Three keys in the 268 mm bore of a graphite reactor disc pass the hub's torque and keep the disc central while its bore grows 1 mm in radius by 1,600 °C. Taking the bore surface as datum, each key sits in a bare, level socket, 8 mm across and 12 mm deep with a 118° drill cone at the bottom and a 90° countersink 10 mm wide at the mouth; on the other side a hub slot, 8.3 mm wide, starts 1 mm from the bore and ends at 13 mm. A jam can put 100 N sideways on the tip, process gas reaches the exposed end, and the key stays in for the disc's life, with 450 needed a year.

The key must slide, carry bending and never work loose in the heat. I make it of graphite like the disc's, so both expand alike, and cement it in.

It is a plain turned dowel, 7.9 mm across, because a neck would be the first place for brittle graphite to crack. That leaves 0.05 mm a side for cement. The exposed end gets a 0.1 mm silicon carbide skin and becomes 8.1 mm, free in the 8.3 mm slot.

At 22.5 mm long it stops on the drill cone, 12.6 mm deep, and stands 9.9 mm proud. The 1 mm chamfer centres it there. A flat 0.3 mm deep along the top vents the socket as the cement cures, but left open it later admits process gas. The hydrogen in it etches bare graphite and cement at full heat, and the key can then work loose within the disc's life. So the key is cemented in bare and cured. Cement then stops the 0.35 mm gap over the flat at the socket's mouth and is cured in turn, while the little air behind it leaves through the pores of the bare graphite. Only then are key and disc coated together, so that the 0.1 mm skin runs across the joint. I ask the disc's designer to leave the disc uncoated until the keys are in.

The flat also runs out on the chamfer, 0.7 mm short of the sunk end, whose edge shuts off the tip of the drill cone. A nick 1 mm wide and 1.2 mm deep, sawn right across that end towards the flat, therefore runs 0.5 mm into the flat and vents the tip too. It lies where the key carries hardly any bending.

From the end of the countersink the lever is 10.9 mm, so 100 N gives 1,090 / 48.4 = 22.5 MPa, about half the graphite's flexural strength of 43 MPa.

The part in CadQuery (millimetres):

```python
"""Key pin. Origin: the middle of the sunk end."""

import cadquery as cq

KEY_L = 22.5
KEY_CHAMFER = 1
SOCKET_D = 8
CEMENT_GAP, VENT_FLAT = 0.05, 0.3  # the flat lies on top, stays free of cement during the first cure and vents the socket as far as the chamfer; cement then stops it at the mouth, before key and disc are coated together
NICK_W, NICK_DEPTH = 1, 1.2  # across the sunk end, deep enough to join the tip of the drill cone to the flat
KEY_D = SOCKET_D - 2 * CEMENT_GAP

vent = (
    cq.Workplane("YZ")
    .workplane(offset=KEY_D / 2 - VENT_FLAT)
    .rect(2 * KEY_D, 3 * KEY_L)
    .extrude(KEY_D)
)

nick = (
    cq.Workplane("XY")
    .rect(2 * KEY_D, NICK_W)
    .extrude(NICK_DEPTH)
)

pin = (
    cq.Workplane("XY")
    .circle(KEY_D / 2)
    .extrude(KEY_L)
    .edges("%CIRCLE")
    .chamfer(KEY_CHAMFER)
    .cut(vent)
    .cut(nick)
)

result = pin
```
